- Grips one end of a toothed belt and ties it to a sliding cart, where the belt is also tensioned.
- Datum: the pulleys' centre line. Belt: AT5, 25 mm wide, its tooth side 23.25 mm above the datum; pull up to 1400 N.
- Cart: end face 92 mm wide, M6 threads 38 mm either side and 37.5 mm above the datum. Shims of 0 to 5 mm go between.
- A clamp plate, 41 x 54 x 7 mm, presses on the belt's back with a tongue 25 mm wide that reaches 15.45 mm below the plate; four M5 screws at 24 x 40 mm.
- The belt runs in a housing 56 mm wide, top 26 mm above the datum, with a 33 mm mouth. At the end of the cart's travel the holder passes over a stop block in the housing, 30 mm wide, top 18 mm above the datum.
- Nothing may stand above 48 mm. Paint mist.
- 72 a year.

Eight teeth in milled grooves take the pull, and the clamp plate keeps them down. The grooves are 3.6 mm wide and 1.3 mm deep at 5 mm pitch, which makes the block 41 mm long. The belt lies in a 28 mm channel. Below it a 31 mm keel dips into the housing's mouth, with 1 mm of air on each side and 1 mm over the stop block.

Two M6 x 35 screws draw the block onto the shims, so tension is set without touching the clamp. The belt pulls 13.6 mm below these screws and tips the block against its top edge, 9.5 mm above them. That adds 1400 x 13.6 / 9.5 = 2.0 kN, so each screw carries 1.7 kN, well below an M6 screw's preload of about 8 kN.

I mill it from 6061-T6, for strong threads and clean tooth grooves, and anodise it. The top stops at 47 mm. The grip at 1400 N still needs a pull test.

The part in CadQuery (millimetres):

```python
"""Belt holder."""

import math
import cadquery as cq

SLIDE_W = 56
SLIDE_FACE = 26
SIDE = SLIDE_W / 2
BELT_PITCH = 5
PULLEY_D = 46.5
BELT_Z = PULLEY_D / 2
SADDLE_W = 92
SADDLE_TOP = 48
WING_Z = SLIDE_FACE + 1
NECK_W = 31
DRAW_Y = 38
DRAW_Z = 37.5
DRAW_GRIP = 22
DRAW_D, DRAW_HEAD_D = 6.6, 11
HOLDER_L, HOLDER_KEEL, HOLDER_SKIRT, HOLDER_CHANNEL, HOLDER_TOP = 41, 19, 14, 28, SADDLE_TOP - 1
HELD_TEETH, TOOTH_W, TOOTH_H, TOOTH_SPAN, TOOTH_CORNER = 8, 3.6, 1.3, 27.6, 1.5  # grooves for the belt's teeth
CLAMP_W = 54
CLAMP_T = 7
CLAMP_HOLE_X = 12
CLAMP_HOLE_Y = 20
CLAMP_SEAT = HOLDER_TOP - CLAMP_T


def mirrored(half):
    """The right half of an outline, bottom to top, closed by its mirror image."""
    return half + [(-y, z) for y, z in reversed(half)]


def tapped(size, thread, drill, depth, point=118):
    """The space of a tapped hole, down from the origin. depth is that of the full drill diameter."""
    tip = drill / 2 / math.tan(math.radians(point / 2))
    return (
        cq.Workplane("XZ")
        .polyline([
            (0, 0), (size / 2, 0), (size / 2, -thread),
            (drill / 2, -thread), (drill / 2, -depth), (0, -depth - tip),
        ])
        .close()
        .revolve(360, (0, 0), (0, 1))
        .val()
    )


def make_belt_holder():
    """Takes eight teeth of one belt end; two screws draw it home on a shim against the saddle, which tensions the belt."""
    half = [
        (NECK_W / 2, HOLDER_KEEL), (NECK_W / 2, WING_Z), (SIDE + 1, WING_Z), (SIDE + 1, HOLDER_SKIRT), (SADDLE_W / 2, HOLDER_SKIRT), (SADDLE_W / 2, HOLDER_TOP),
        (CLAMP_W / 2 + 0.2, HOLDER_TOP), (CLAMP_W / 2 + 0.2, CLAMP_SEAT), (HOLDER_CHANNEL / 2, CLAMP_SEAT), (HOLDER_CHANNEL / 2, BELT_Z),
    ]
    body = cq.Workplane("YZ").polyline(mirrored(half)).close().extrude(HOLDER_L)

    teeth = (
        cq.Workplane("XY", origin=(HOLDER_L / 2, 0, BELT_Z))
        .rarray(BELT_PITCH, 1, HELD_TEETH, 1)
        .rect(TOOTH_W, TOOTH_SPAN)
        .extrude(-TOOTH_H)
        .edges("|Z")
        .fillet(TOOTH_CORNER)
    )

    clamp_hole = tapped(5, 8.5, 4.2, 10)
    clamp_holes = (
        cq.Workplane("XY", origin=(HOLDER_L / 2, 0, CLAMP_SEAT))
        .rarray(2 * CLAMP_HOLE_X, 2 * CLAMP_HOLE_Y, 2, 2)
        .eachpoint(lambda loc: clamp_hole.moved(loc), True)
    )
    for hole in clamp_holes.vals():
        body = body.cut(cq.Workplane(obj=hole))

    return (
        body.cut(teeth)
        .copyWorkplane(cq.Workplane("YZ", origin=(HOLDER_L, 0, 0)))
        .pushPoints([(-DRAW_Y, DRAW_Z), (DRAW_Y, DRAW_Z)])
        .cboreHole(DRAW_D, DRAW_HEAD_D, HOLDER_L - DRAW_GRIP)
    )


result = make_belt_holder()
```
